Where a 3.0 mm fibre cable leaves a transceiver plug, a strain relief must keep it from bending tighter than 30 mm radius in any direction. The plug's split body, with its rear face at x = 0, offers a 6.0 hole through a 1.4 wall and, inside that, a round groove 8.8 across from x = −3.2 to −1.4; a crimp ring on the cable, 4.8 across up to x = −3.3, steps down to 3.6 and ends at x = 0.9. A pull strap passes 5.9 above the cable's axis, and a finger needs the space beyond x = 50. Quantity is 200,000 a year.

Bending has to be spread, not blocked, so the part is a soft tapered sleeve moulded in TPE.

- An 8.6 flange, 1.6 thick, drops into the body's groove as the halves close; nothing else fastens it.
- The sleeve is 7.0 across, clear of the strap, and tapers from x = 12.3 to 4.4 at x = 33.3.
- The bore starts at 4.8 over the crimp ring and narrows to 3.0 at the tip, so the moulding pin draws out at the flange.
- Five pairs of slots, 0.5 wide and 3 apart, alternate by 90°, which leaves two webs of 1.6 at each.
- Slots that close in the same plane are 6 apart. At the last one the surface is 2.63 from the axis, so they close at 6 x 2.63/0.5 = 32 radius. That takes only 20 to 30° of bend, after which the cable can still bend sharply at the tip, so the 30 limit needs a test.

The part in CadQuery (millimetres):

```python
"""Boot. Its flange lies in a groove of the body; crossed slots close to limit the bend.
x runs along the cable's axis, and the body's rear face is at x = 72.7 (LENGTH) here, not at 0."""

import cadquery as cq

LENGTH = 72.7
PLAY = 0.1
STEM_END = 69.4
RING_D = 4.8
RING_NECK = 3.6
RING_CONE = 1
REAR_WALL = 1.4
BOOT_X, BOOT_FLANGE, BOOT_NECK, BOOT_D, BOOT_TAPER_X, BOOT_END, BOOT_TIP = 69.6, 8.6, 6, 7, 85, 106, 4.4
SLOTS, SLOT_X, SLOT_PITCH, SLOT_W, SLOT_WEB = 5, 87, 3, 0.5, 1.6
CABLE_D = 3


def turned(profile):
    """A profile (x, radius) turned about the x axis."""
    return cq.Workplane("XY").polyline(profile).close().revolve(360, (0, 0, 0), (1, 0, 0))


def boot_bore():
    """(x, radius): over the crimp ring, then tapering onto the jacket."""
    return [(BOOT_X, RING_D / 2), (STEM_END + RING_CONE + PLAY, RING_NECK / 2 + PLAY), (BOOT_END, CABLE_D / 2)]


inside = LENGTH - REAR_WALL - PLAY
boot = turned([*boot_bore(), (BOOT_END, BOOT_TIP / 2), (BOOT_TAPER_X, BOOT_D / 2), (LENGTH, BOOT_D / 2), (LENGTH, BOOT_NECK / 2),
               (inside, BOOT_NECK / 2), (inside, BOOT_FLANGE / 2), (BOOT_X, BOOT_FLANGE / 2)])
for k in range(SLOTS):
    slot = (
        cq.Workplane("XY", origin=(SLOT_X + k * SLOT_PITCH, 0, SLOT_WEB / 2))
        .box(SLOT_W, BOOT_D, BOOT_D, centered=(True, True, False))
    )
    for turn in (0, 180):
        boot = boot.cut(slot.rotate((0, 0, 0), (1, 0, 0), 90 * k + turn))

result = boot
```
